A robot climbs wet, gritty boiler walls of 60 mm steel tubes on four hollow drums, and this part is the running surface of one drum; 120 are needed a year. It covers an aluminium shell 145 mm in outside diameter and 202 mm long, with a wall of 2 mm between its thicker ends. Measured from one end of the shell, four M4 countersunk screws sit at 7 mm and four at 195 mm, each set 90 degrees apart; their 9 mm heads lie flush in the shell and must stay reachable. Fixed magnets inside, 2.8 mm below the shell's outer surface, have to pull the drum to the wall with about 1,000 N, and every millimetre between shell and wall costs pull. The drive puts up to 75 N m through the surface, a friction of 0.6 is wanted, and the robot turns by skidding. Neighbours leave room up to a diameter of 160 mm.

Grip wants rubber, and the magnets want as little of it as possible. I take 2.5 mm, which makes the drum 150 mm in diameter and the distance from magnet to wall 5.3 mm.

Natural rubber of 70 Shore A resists tearing and abrasion by grit, and water doesn't attack it. The drive's peak puts 75 N m / 0.0725 m = 1,030 N of shear on the joint with the shell. A slipped-on sleeve would creep under that, so the rubber is vulcanised onto the primed shell, which lies in a compression mould as its insert. At 120 a year a simple split mould is enough, but it needs a core and loose plugs. The shell's wall buckles at about 0.92 x 70,000 MPa x (2 / 71.5)^2.5 / (202 / 71.5) = 3 MPa, and moulding takes 5 MPa or more, so an expanding steel core backs it from inside. The screw holes point four ways, and pins fixed in the mould's halves would tear the rubber as it opens. Eight loose 10 mm plugs therefore sit in the shell's countersinks, keep the rubber out of them, and are drawn once the mould is open.

Eight 10 mm holes, four at each end, leave 0.5 mm round the screw heads, so the drum opens without harming the rubber. The outer edges are rounded to 1.5 mm, so that they don't catch and peel when the drum skids sideways. A V-shaped seam, 0.8 mm wide and 0.5 mm deep, runs round 13 mm from each end, clear of the holes.

The model, in CadQuery:

```python
"""Tread. Rubber of 70 Shore A, vulcanised onto the primed shell."""

import cadquery as cq

DRUM_D, DRUM_IN, DRUM_OUT, TREAD_T, TREAD_EDGE = 150, 170, 376, 2.5, 1.5
SEAM_IN, SEAM_W, SEAM_DEPTH = 13, 0.8, 0.5  # the tread's seam near each end
CAP_LIP = 2
RIM_SCREW_Z = 9
TREAD_HOLE = 10
SHELL_R, SHELL_L = DRUM_D / 2 - TREAD_T, DRUM_OUT - DRUM_IN - 2 * CAP_LIP

SHELL_SCREWS_Z = (RIM_SCREW_Z - CAP_LIP, SHELL_L - RIM_SCREW_Z + CAP_LIP)

bore, outside = SHELL_R, DRUM_D / 2

profile = (
    cq.Workplane("XZ")
    .moveTo(bore, 0)
    .lineTo(outside - TREAD_EDGE, 0)
    .tangentArcPoint((outside, TREAD_EDGE), relative=False)
)
for z in (SEAM_IN, SHELL_L - SEAM_IN):
    profile = (
        profile.lineTo(outside, z - SEAM_W / 2)
        .lineTo(outside - SEAM_DEPTH, z)
        .lineTo(outside, z + SEAM_W / 2)
    )
tread = (
    profile.lineTo(outside, SHELL_L - TREAD_EDGE)
    .tangentArcPoint((outside - TREAD_EDGE, SHELL_L), relative=False)
    .lineTo(bore, SHELL_L)
    .close()
    .revolve(360, (0, 0, 0), (0, 1, 0))
)

# The radial screws: each drill crosses the whole drum and opens both sides
for plane in ("XZ", "YZ"):
    drills = (
        cq.Workplane(plane)
        .pushPoints([(0, z) for z in SHELL_SCREWS_Z])
        .circle(TREAD_HOLE / 2)
        .extrude(outside + 1, both=True)
    )
    tread = tread.cut(drills)

result = tread
```
